A fire water monitor stands on a pipe flange. This part carries the water, and the whole monitor, from that flange up to the ring under its rotating joint. Heights are from the flange's gasket face, in mm.

- Below: stainless flange with a 100 bore and a socket of 108.3 diameter, from height 12 to its top at 18.
- Above: stainless ring, underside at 97.5, with a seat of 76.3 diameter, 1 deep, and a 70 bore. The waterway beyond narrows to 64.
- Ten M5 hexagon bolts hang under the ring on a 101 circle. Their heads reach down to 93 and need an 8 mm spanner.
- Load: 1.6 kN sideways at height 401, from any direction.
- Water with foam additive at up to 16 bar, tested at 24 bar. Outdoors.
- 300 a year.

The neck must be tight, stiff and weldable to both stainless neighbours, so it is 304, turned from thick-walled tube. It is 86.5 long and fits socket and seat at its ends.

The bore starts at 100, level with the flange's, and tapers to 64, the size of the waterway above. Outside it falls from 108 to 89 in two gentle curves, then on a short cone to 76. At the bolt heads' lower face it is about 78 across, which leaves some 7 mm beside them for the spanner.

The critical place is the 3 mm fillet weld under the ring; in the neck itself, it is that weld's toe. The moment there is 1,600 × 0.307 = 490 N m. With 76 outside and 64 inside the stress is 490,000 / 21,400 = 23 MPa; a 3 mm wall would see 41 MPa beside the weld's notch. Above that the bore is bevelled out to 70, to meet the ring's without a step.

The weld works harder than the neck. Its throat is 2.1 mm and its section π × 38² × 2.1 = 9,500 mm³, so the same moment gives 490,000 / 9,500 = 52 MPa. Water at 16 bar lifts the ring with 1.6 × π × 38² = 7,260 N, which adds 7,260 / (2π × 38 × 2.1) = 14 MPa. Together they make 66 MPa. That is a third of the yield of 304, about 205 MPa, and it holds, but the fillet must nowhere be under 3 mm.

The part in CadQuery (millimetres):

```python
"""Inlet neck."""

import cadquery as cq

FLANGE_T = 16
FLANGE_BORE = 100
NECK_D, NECK_SOCKET, NECK_TOP_D = 108, 4, 89
RING_Z = 103
PIPE_D = 76
PIPE_BORE = 70
RING_T = 5.5
PIPE_SEAT = 1
SPIGOT_BORE = 64
TAIL = RING_T - PIPE_SEAT
NECK_Z0, NECK_Z1 = FLANGE_T - NECK_SOCKET, RING_Z - TAIL

result = (
    cq.Workplane("XZ")
    .moveTo(NECK_D / 2 - 0.5, NECK_Z0)
    .lineTo(NECK_D / 2, NECK_Z0 + 0.5)
    .lineTo(NECK_D / 2, 24)
    .radiusArc((49.5, 52), -90)
    .radiusArc((NECK_TOP_D / 2, 82), 93)
    .lineTo(PIPE_D / 2, NECK_Z1 - 4)  # under the ring it narrows, for the bolts
    .lineTo(PIPE_D / 2, NECK_Z1 - 0.3)
    .lineTo(PIPE_D / 2 - 0.3, NECK_Z1)
    .lineTo(PIPE_BORE / 2, NECK_Z1)
    .lineTo(PIPE_BORE / 2, NECK_Z1 - 0.5)
    .lineTo(SPIGOT_BORE / 2, NECK_Z1 - 3.5)
    .lineTo(SPIGOT_BORE / 2, NECK_Z1 - 10)
    .lineTo(FLANGE_BORE / 2, 22)
    .lineTo(FLANGE_BORE / 2, NECK_Z0)
    .close()
    .revolve(360, (0, 0, 0), (0, 1, 0))
)
```
